A clear 24-well plate, rim 82 × 37 × 1.2 mm, must stay down on its block while both are shaken, and one hand must free it with at most 20 N. From the middle of the wells (3 × 8 at 9 mm pitch, mouths 7.6 mm) on the carrier plate under the block, the rim's top lies at z = 9.2; pivot pins of 4.03 mm stand out of the block's sides (x = ±41) at y = 19.5, z = 4.5, with free length between x = 44 and 46. Two magnets, 8 mm across and rated 13 N each in contact, end at z = 8.9 at (±32, −24.5). The hold-down opens by 90° and stays open by itself, leaves the wells free to shots from above, passes under a shield at z = 15 and is wiped with 70% ethanol; 200 are made a year.

The magnets need steel to pull on, so the hold-down is a U of 1.5 mm steel sheet, laser-cut, bent down at both sides and painted black.

It overlaps the rim by 4 mm at the front and 3.5 mm at the sides and stays clear of the well mouths. The rear is open. Since it rests on the rim, 0.3 mm remains above the magnets. Touching them, it would take 26 N × 44 / 42 = 27 N to lift, too much; I estimate 12 to 13 N with the gap, to be tested. A notch 44 mm wide in the front edge gives the finger a place between the magnets.

The ears run at x = 44.3 to 45.8, with a little play between the pins' heads and the spacers. Their 4.1 mm eyes are reamed in line so that the frame turns freely on both pins.

Each ear has a heel 4.5 mm behind the pivot. At 90° it meets the carrier plate, and the frame's weight, then about 4 mm behind the pins, keeps it open.

The model, in CadQuery:

```python
"""Plate frame."""

import math
import cadquery as cq

FAR = 500
PLAY = 0.3


def pair(*points):
    """The points, and their mirror images on the left."""
    return [(side * x, *rest) for side in (1, -1) for x, *rest in points]


def span(size, middle=0):
    return middle - size / 2, middle + size / 2


PLATE = (82, 37)
PLATE_T = 1.2
BLOCK_H = 8
FRAME_AXIS, FRAME_T, FRAME_OPEN, FRAME_PIN, FRAME_MAGNETS = (19.5, 4.5), 1.5, 90, (4, 10.5), pair((32, -24.5))
FRAME_EYE, FRAME_GRIP = FRAME_PIN[0] + 0.1, (44, -23)
POT = (8, 4.5)


def slab(xs, ys, zs):
    return (
        cq.Workplane("XY", origin=(sum(xs) / 2, sum(ys) / 2, zs[0]))
        .rect(xs[1] - xs[0], ys[1] - ys[0])
        .extrude(zs[1] - zs[0])
    )


def flange(root, out, rise, width, height, t):
    """A square bend of inner radius t, from the middle of a sheet's edge on its inner face."""
    normal = cq.Vector(*out).cross(cq.Vector(*rise))
    k = math.sqrt(0.5)
    return (
        cq.Workplane(cq.Plane(origin=root, xDir=out, normal=normal))
        .moveTo(0, -t)
        .threePointArc((2 * t * k, t - 2 * t * k), (2 * t, t))
        .lineTo(2 * t, height)
        .lineTo(t, height)
        .lineTo(t, t)
        .threePointArc((t * k, t - t * k), (0, 0))
        .close()
        .extrude(width / 2, both=True)
    )


def side_view(*points, xs=(-FAR, FAR)):
    """A prism across the product, through (y, z) points."""
    return cq.Workplane("YZ", origin=(xs[0], 0, 0)).polyline(points).close().extrude(xs[1] - xs[0])


t, (y, z), under = FRAME_T, FRAME_AXIS, BLOCK_H + PLATE_T
x, front, rear = PLATE[0] / 2 + PLAY, FRAME_MAGNETS[0][1] - POT[0] / 2, y - 6
heel = y + (z + (under - t - z) * math.cos(math.radians(FRAME_OPEN))) / math.sin(math.radians(FRAME_OPEN))  # meets the carrier plate when open

frame = (
    slab(span(2 * (x + t)), (front, rear), (under, under + t))
    .edges("|Z").edges("<Y").fillet(6)
    .cut(slab(span(FRAME_GRIP[0]), (-FAR, FRAME_GRIP[1]), (under, under + t)).edges("|Z").fillet(4))
    .cut(slab(span(75), (-14.5, FAR), (under, under + t)).edges("|Z").fillet(2))
)
for side in (1, -1):
    frame = frame.union(flange((side * (x + t), rear - 8, under), (side, 0, 0), (0, 0, -1), 16, under - 1, t))
    frame = frame.union(
        side_view((rear, 1), (y + 2, 1), (heel, z), (heel, under - t), (rear, under - t), xs=span(t, side * (x + 2.5 * t)))
    )
frame = frame.cut(cq.Workplane("YZ", origin=(-FAR, y, z)).circle(FRAME_EYE / 2).extrude(2 * FAR))

result = frame
```
